Inside a fibre cassette, a sleeved bundle of twelve fibres divides into twelve single tubes. This part holds and protects that place, on the inside of the steel side wall.

The bundle is 2 mm across and the tubes 0.9 mm each. They arrive and leave in line, from opposite ends, on an axis 3.2 mm from the wall. The tubes lie four deep away from the wall and three high. The curves on both sides leave a straight run of about 21 mm, and there is 9 mm of room from the wall.

The tubes are glued in. The bare fibres between must stay free to move, because plastic and glass expand differently between -10 and 60 °C. The wall is powder coated, and must not be drilled. Plan for 8,000 a year.

With no holes allowed in the wall, the part is a small block with a flat face for adhesive tape, 20 x 5.4 mm. It stands 6.4 mm high, which puts its axis at 3.2 mm.

One end has a round socket, 2.3 mm across and 4 mm deep, for the bundle. The other has a pocket of 3.1 x 4.0 mm, which takes the tubes as three by four with 0.4 mm to spare. The two meet inside, so the fibres pass through loose and the tubes can expand without loading the glass.

Near the pocket's mouth a 2.4 mm window lets adhesive in among the tubes, away from the free fibres.

I mould it in ABS, which tape and adhesive hold well. Walls round the pocket are about 1.1 mm. The mould parts at the taped face, and a slide from each end cores the socket and the pocket.

The model, in CadQuery:

```python
"""Fan-out shroud. The fan-out, taped to the side wall by its face z = 0"""

import cadquery as cq

DRAFT = 0.5  # degrees a side, on the pocket; the socket and the outside have 1
SHROUD, SOCKET_L = (20, 5.4, 6.4), 4
TUBE_D, BUNDLE_D = 0.9, 2


def shroud_bores():
    """From -x the socket for the sleeved bundle; from +x the pocket for twelve tubes."""
    socket = (
        cq.Workplane("YZ", origin=(-SHROUD[0] / 2, 0, SHROUD[2] / 2))
        .circle(BUNDLE_D / 2 + 0.15)
        .extrude(SOCKET_L, taper=1)
    )
    pocket = (
        cq.Workplane("ZY", origin=(SHROUD[0] / 2, 0, SHROUD[2] / 2))
        .rect(4 * TUBE_D + 0.4, 3 * TUBE_D + 0.4)
        .extrude(SHROUD[0] - SOCKET_L, taper=DRAFT)
    )
    return socket, pocket


socket, pocket = shroud_bores()

# window for the adhesive
window = (
    cq.Workplane("XY", origin=(SHROUD[0] / 2 - 3, 0, SHROUD[2] / 2))
    .circle(2.4 / 2)
    .extrude(SHROUD[2] / 2)
)

shroud = (
    cq.Workplane("XY")
    .placeSketch(cq.Sketch().rect(*SHROUD[:2]).vertices().fillet(0.8))
    .extrude(SHROUD[2], taper=1)
    .cut(socket)
    .cut(pocket)
    .cut(window)
)

result = shroud
```
